A motor drives a gear train at a right angle, and this gear makes the turn, 3:1 down, then drives the next gear at 4:1. It runs at 3,040 rpm in a greased box and carries up to 0.02 N m when the wheel is blocked. 80,000 a year.

Datum: the axis of the fixed 2 mm steel pin on which it runs, with z = 0 at the motor's axis, which crosses the pin's.

- Motor pinion: 8 teeth, module 0.5, 5.3 mm over the tips, 3.1 mm at the root, toothed from 3.9 to 9.1 mm from the pin.
- Driven wheel: 36 teeth, module 0.5, 11.4 mm away, from z = -1.1 to 0.7.
- A seat supports this gear at z = -4.25.
- Another gear, 15.3 mm across, runs on the same pin and must be held at z = 2.95, clear of the motor pinion.
- A fixed boss limits the radius to 7.3 mm below z = -1.15.

The ratios set the teeth: 24 on the crown and 9 on the pinion. Both are moulded in one piece of acetal, which runs on the steel pin with 0.1 mm of play and needs no bush.

The crown's teeth lie between radii 5.9 and 6.8 mm, inside the fixed boss's limit and well within the motor pinion's length. They are 1 mm high, with tips at z = -1.8. Because the pitch grows with the radius, their flank angle grows outward too, so the straight motor pinion meshes across the whole width.

The 9-tooth pinion rises through the middle to z = 1.3, past both faces of the driven wheel. Its tips stay about 1 mm short of the motor pinion's end. Above that the teeth are cut down to a 4 mm sleeve, which runs on to z = 2.9 and keeps the next gear off the motor pinion.

Everything draws along the axis, so a two-part mould makes it.

The part in FreeCAD (millimetres):

```python
"""Crown gear."""

import FreeCAD as App
import Part
from FreeCAD import Vector
from math import acos, cos, hypot, pi, radians, sin, sqrt, tan

PIN_D = 2
RUNNING, LEAD_IN = 0.1, 0.3


class Gear:
    def __init__(self, teeth, module, shift, tip, root):
        self.teeth = teeth
        self.module = module
        self.shift = shift
        self.tip = tip
        self.root = root


PRESSURE_ANGLE = 20
MOTOR_PINION, CROWN_TEETH, CROWN_BACKLASH = Gear(8, 0.5, 0.4, 5.3, 3.1), 24, 0.08
CROWN_PINION = Gear(9, 0.5, 0.3, 5.85, 3.45)
CROWN_IN, CROWN_OUT, CROWN_SLEEVE_D = 5.9, 6.9, 4
CROWN_BACK, CROWN_ROOT, CROWN_TIP, CROWN_PINION_END, CROWN_END = -4.2, -2.8, -1.8, 1.3, 2.9


def polar(radius, angle):
    return Vector(radius * cos(angle), radius * sin(angle), 0)


def lead_in(diameter, z, size=LEAD_IN):
    """The chamfer at the mouth of a hole that starts at z and runs upward."""
    return Part.makeCone(diameter / 2 + size, diameter / 2, size, Vector(0, 0, z))


def base_radius(gear):
    return gear.module * gear.teeth / 2 * cos(radians(PRESSURE_ANGLE))


def half_tooth(gear, radius):
    """Half the angle that an involute tooth takes up at this radius."""
    pressure, there = radians(PRESSURE_ANGLE), acos(min(base_radius(gear) / radius, 1))
    return (pi / 2 + 2 * gear.shift * tan(pressure)) / gear.teeth + tan(pressure) - pressure - tan(there) + there


def root_blend(gear):
    """The radius at which the round root runs into the flank, which is radial under the base circle."""
    base, root = base_radius(gear), gear.root / 2
    gap = pi / gear.teeth - half_tooth(gear, base)
    centre = root / (1 - sin(gap))
    if centre * cos(gap) < base:
        return centre * cos(gap)
    for _ in range(20):
        centre = root + base * (pi / gear.teeth - half_tooth(gear, centre))
    return hypot(base, sqrt(centre**2 - base**2) - (centre - root))


def spur_outline(gear):
    """One tooth lies on +X. The roots are fully rounded; the teeth are long, so that they stay in mesh when the load pushes two gears apart."""
    blend, tip = root_blend(gear), gear.tip / 2
    foot = blend if base_radius(gear) - blend < 0.1 else base_radius(gear)
    flank = [(r, half_tooth(gear, r)) for r in (foot, (foot + tip) / 2, tip)]
    step, wide = 2 * pi / gear.teeth, flank[0][1]
    curves = []
    for at in (k * step for k in range(gear.teeth)):
        if foot > blend:
            curves.append(Part.LineSegment(polar(blend, at - wide), polar(foot, at - wide)))
        curves.append(Part.Arc(*[polar(r, at - half) for r, half in flank]))
        curves.append(Part.Arc(*[polar(tip, at + side * flank[-1][1]) for side in (-1, 0, 1)]))
        curves.append(Part.Arc(*[polar(r, at + half) for r, half in reversed(flank)]))
        if foot > blend:
            curves.append(Part.LineSegment(polar(foot, at + wide), polar(blend, at + wide)))
        curves.append(Part.Arc(polar(blend, at + wide), polar(gear.root / 2, at + step / 2), polar(blend, at + step - wide)))
    return Part.Face(Part.Wire([curve.toShape() for curve in curves]))


def crown_tooth_section(radius):
    """At each radius the crown is a rack for the motor's pinion, with a pressure angle that grows outward."""
    rolling = radius * MOTOR_PINION.teeth / CROWN_TEETH
    slope = tan(acos(base_radius(MOTOR_PINION) / rolling))
    half = rolling * (pi / MOTOR_PINION.teeth - half_tooth(MOTOR_PINION, rolling)) - CROWN_BACKLASH / 2
    foot, tip = (half - slope * (z + rolling) for z in (CROWN_ROOT + 0.1, CROWN_TIP))
    points = [(-foot, CROWN_ROOT), (foot, CROWN_ROOT), (foot, CROWN_ROOT + 0.1), (tip, CROWN_TIP), (-tip, CROWN_TIP), (-foot, CROWN_ROOT + 0.1)]
    return Part.makePolygon([Vector(radius, y, z) for y, z in points + points[:1]])


tooth = Part.makeLoft([crown_tooth_section(radius) for radius in (CROWN_IN, CROWN_OUT - 0.1)], True, True)
teeth = [tooth.rotated(Vector(0, 0, 0), Vector(0, 0, 1), k * 360 / CROWN_TEETH) for k in range(CROWN_TEETH)]

gear = Part.makeCylinder(CROWN_OUT, CROWN_ROOT - CROWN_BACK, Vector(0, 0, CROWN_BACK))
outline = spur_outline(CROWN_PINION)
pinion = outline.translated(Vector(0, 0, CROWN_ROOT)).extrude(Vector(0, 0, CROWN_PINION_END - CROWN_ROOT))

# the teeth run on as low ribs of a sleeve, which holds the other gear on the pin clear of the motor's pinion
sleeve_length = CROWN_END - CROWN_PINION_END
sleeve = outline.translated(Vector(0, 0, CROWN_PINION_END)).extrude(Vector(0, 0, sleeve_length))
sleeve = sleeve.common(Part.makeCylinder(CROWN_SLEEVE_D / 2, sleeve_length, Vector(0, 0, CROWN_PINION_END)))

gear = gear.multiFuse(teeth + [pinion, sleeve]).removeSplitter()
gear = gear.cut(Part.makeCylinder((PIN_D + RUNNING) / 2, CROWN_END - CROWN_BACK, Vector(0, 0, CROWN_BACK)))
gear = gear.cut(lead_in(PIN_D + RUNNING, CROWN_BACK))

result = gear
Part.show(result)
```
